Design the foot that holds an upright cable housing on a machine's roof.

The housing is a steel tube, 60 x 150 outside with a 2 mm wall, and stays on the foot for good. Take its axis as datum, x towards the machine's side and y to the rear. The foot rests on a roof rail that runs along y, from x = 18 to the machine's side at x = 63. The rail's slot takes M5 nuts at x = 40.5. The lines drop through a roof hole of 36 at x = -9, y = 0. Earth studs under the housing's lid are tightened from below with a long socket before the housing is mounted, so the way up the tube must stay open. A signal tower's base ends at y = -85.

A tug of 100 N on a plug acts 224 above the roof. Forty a year, indoors.

The tug makes 100 x 0.224 = 22.4 N m at the roof. A flat plate of 4 mm S235 takes it: beside the tube the plate is 188 wide, so the stress is 22,400 / (188 x 4² / 6) = 45 MPa. It is cut by laser in one pass and needs no bend.

The plate is 100 x 188. Towards the machine's side it reaches x = 63, flush with the rail. To the front it stops at y = -83, 2 short of the tower's base. On every side it stands at least 7 outside the tube, which leaves room for the weld.

Two 5.5 holes at x = 40.5, 130 apart, sit over the slot. The tube's wall ends at x = 30, so screw heads and key pass beside it. With 22.5 mm from the screws to either edge of the rail, each M5 sees about 500 N.

A 52 x 140 window leaves the tube open for the lines and the socket.

The part in CadQuery (millimetres):

```python
"""Trunking foot. Open under the tube, so that a socket reaches the earth studs."""

import cadquery as cq


def grid(dx, dy, x=0, y=0):
    """The corners of a rectangle, or the two ends of a line."""
    return list(dict.fromkeys((x + i * dx / 2, y + j * dy / 2) for i in (-1, 1) for j in (-1, 1)))


CLEAR = {2.5: 2.7, 3: 3.4, 4: 4.5, 5: 5.5, 6: 6.6, 8: 9, 10: 11}
P = 45
WIDTH = 1200
HALF = WIDTH / 2
TRUNK = (60, 150)
TRUNK_AT = (537, 175)
TRUNK_FOOT = (100, 210, 4)
TRUNK_SCREWS = grid(0, 130, HALF - P / 2 - TRUNK_AT[0])


w, length, t = TRUNK_FOOT
window = cq.Workplane("XY").rect(TRUNK[0] - 8, TRUNK[1] - 10).extrude(t).edges("|Z").fillet(4)
foot = (
    cq.Workplane("XY")
    .center(HALF - TRUNK_AT[0] - w / 2, 22 / 2)
    .rect(w, length - 22)
    .extrude(t)
    .edges("|Z")
    .fillet(4)
    .cut(cq.Workplane("XY").pushPoints(TRUNK_SCREWS).circle(CLEAR[5] / 2).extrude(t))
    .cut(window)
)

result = foot
```
